Double-acting piston of a small gripper, with a return spring under it. Datum: the cylinder floor that it lands on; depths run downward with the piston up.

- Bore 33 mm up to depth 1.5; above that, a recess of 30 mm.
- Stroke 4.4 mm, ended by a fixed boss of 19 mm whose top lies at depth 7.6.
- Outside that boss, the fixed housing starts at depth 13.8, so the rim may reach 9.4.
- Side air enters from depth 12.45; the seal must stay above it when the piston is down.
- Spring: 26.6 mm outside, growing 0.4; 16.9 mm long with the piston up; its fixed end is at depth 19.
- Rod: 7.98 mm, M4 thread in its end, which lies at depth 2.2.
- Guide ring 2.4 × 1.55 mm; quad ring of 1.78 mm section.
- Air at up to 8 bar on either side; 750 N upward with the spring.

With the spring's upper end at depth 2.1, the piston becomes a cup over it. Crown, rim and grooves are turned from 7075-T6 bar; the spring pocket and rod socket are milled true to the rim, and the piston is anodised.

The rim is 32.7 mm, so the metal stays 0.15 mm off the bore and only the guide ring and the seal touch it. The quad ring's groove, 29.9 mm across, squeezes it by 13%. It ends at depth 7.9, so after the 4.4 mm stroke it is still above the air inlet.

The web over the spring is 1.7 mm thick and bends both ways in each cycle. The hub is therefore 19 mm across, as wide as the boss it lands on, and both roots are rounded R0.5.

A 16 mm pad, 0.4 mm high, keeps the crown open to the air. The rod sits 1 mm deep in an 8 H7 socket, under a countersunk M4.

The model, in CadQuery:

```python
"""Piston. A cup over the spring, with the guide ring above the quad ring. Origin: the pad that lands on the cylinder floor."""

from math import radians, tan
import cadquery as cq

EDGE = 0.3  # broken edges and the mouths of small holes
CYLINDER_H = 20.5
BODY_H = 23.5
SLOT_DEPTH = 19
BORE_D = 33
FLOOR_T = 6
STROKE = 4.4
RECESS_D, RECESS_H = 30, 1.5  # in the cylinder floor, for the piston's crown; the air that pushes the piston down enters here
CROWN_D, CROWN_H, PAD_D, PAD_H = 29.6, 1.4, 16, 0.4  # the pad keeps the crown open to the air
PISTON_D, PISTON_LAND = 32.7, 0.8  # the metal stays 0.15 off the bore
GUIDE_GROOVE_W = 2.5
GUIDE_T = 1.55
GUIDE_COAT_ROOM = 0.05  # off its groove's diameter, so that the gland keeps its depth once bore and piston are anodised
HUB_D, WEB_ROOT_R = 19, 0.5  # the piston's web bends both ways in each cycle, so its hub is wide and both roots are rounded
BUSH_L = 6
SOCKET_D = 8
PISTON_SOCKET = 1
M4_SINK_D = 8.96  # the head of an ISO 10642 M4
PISTON_HOLE = 5
PISTON_SCREW_SUNK = 0.1
BOSS_LAND = 0.6
BOSS_LIP = 0.7
QUAD_GLAND = 1.55
QUAD_GROOVE_W = 2
WIPER_HEEL = 2.6
THROAT_H = 1
SPRING_SEAT_D = 27.6
PISTON_WEB = 1.7
BORE_DEPTH = CYLINDER_H - FLOOR_T
RECESS_TOP = BORE_DEPTH + RECESS_H
SLOT_FLOOR = SLOT_DEPTH - BODY_H
WIPER_BACK = SLOT_FLOOR + THROAT_H + WIPER_HEEL
BUSH_TOP = WIPER_BACK + BUSH_L
ROD_GROOVE_Z = BUSH_TOP + BOSS_LAND
BOSS_H = ROD_GROOVE_Z + QUAD_GROOVE_W + BOSS_LIP
RIM_TOP = PAD_H + CROWN_H
GUIDE_TOP = RIM_TOP + PISTON_LAND
SEAL_TOP = GUIDE_TOP + GUIDE_GROOVE_W + PISTON_LAND
RIM_END = SEAL_TOP + QUAD_GROOVE_W + PISTON_LAND
HUB_END = RECESS_TOP - BOSS_H - STROKE
PISTON_GROOVE_D = BORE_D - 2 * QUAD_GLAND
GUIDE_GROOVE_D = BORE_D - 2 * GUIDE_T - GUIDE_COAT_ROOM


def chamfered_hole(z, diameter, depth, width=EDGE, angle=90):
    """A flat-bottomed hole whose mouth is chamfered by the given width."""
    r, drop = diameter / 2, width / tan(radians(angle / 2))
    section = [(0, width), (r + width, width), (r + width, 0), (r, -drop), (r, -depth), (0, -depth)]
    hole = cq.Workplane("XZ").polyline(section).close().revolve(360, (0, 0, 0), (0, 1, 0))
    mouth = cq.Plane(origin=(0, 0, z), xDir=(-1, 0, 0), normal=(0, 0, -1))
    return hole.val().moved(cq.Location(mouth))


piston = (
    cq.Workplane("XY")
    .circle(PAD_D / 2)
    .extrude(-PAD_H)
    .union(cq.Workplane("XY", origin=(0, 0, -PAD_H)).circle(CROWN_D / 2).extrude(PAD_H - RIM_TOP))
    .union(cq.Workplane("XY", origin=(0, 0, -RIM_TOP)).circle(PISTON_D / 2).extrude(RIM_TOP - RIM_END))
)
piston = piston.edges("%CIRCLE").filter(lambda e: e.radius() > RECESS_D / 2).chamfer(EDGE)

for top, width, diameter in ((GUIDE_TOP, GUIDE_GROOVE_W, GUIDE_GROOVE_D), (SEAL_TOP, QUAD_GROOVE_W, PISTON_GROOVE_D)):
    groove = cq.Workplane("XY", origin=(0, 0, -top)).circle(BORE_D / 2).circle(diameter / 2).extrude(-width)
    piston = piston.cut(groove)

piston = piston.cut(chamfered_hole(-RIM_END, SPRING_SEAT_D, RIM_END - PAD_H - PISTON_WEB))
piston = piston.union(cq.Workplane("XY", origin=(0, 0, -HUB_END)).circle(HUB_D / 2).extrude(HUB_END - PAD_H))
piston = (
    piston.edges("%CIRCLE")
    .filter(lambda e: abs(e.Center().z + PAD_H + PISTON_WEB) < 0.01)
    .fillet(WEB_ROOT_R)
)

piston = piston.cut(chamfered_hole(-HUB_END, SOCKET_D, PISTON_SOCKET, EDGE / 2))
piston = piston.pushPoints([(0, 0)]).cskHole(PISTON_HOLE, M4_SINK_D + 2 * PISTON_SCREW_SUNK, 90, HUB_END)

result = piston
```
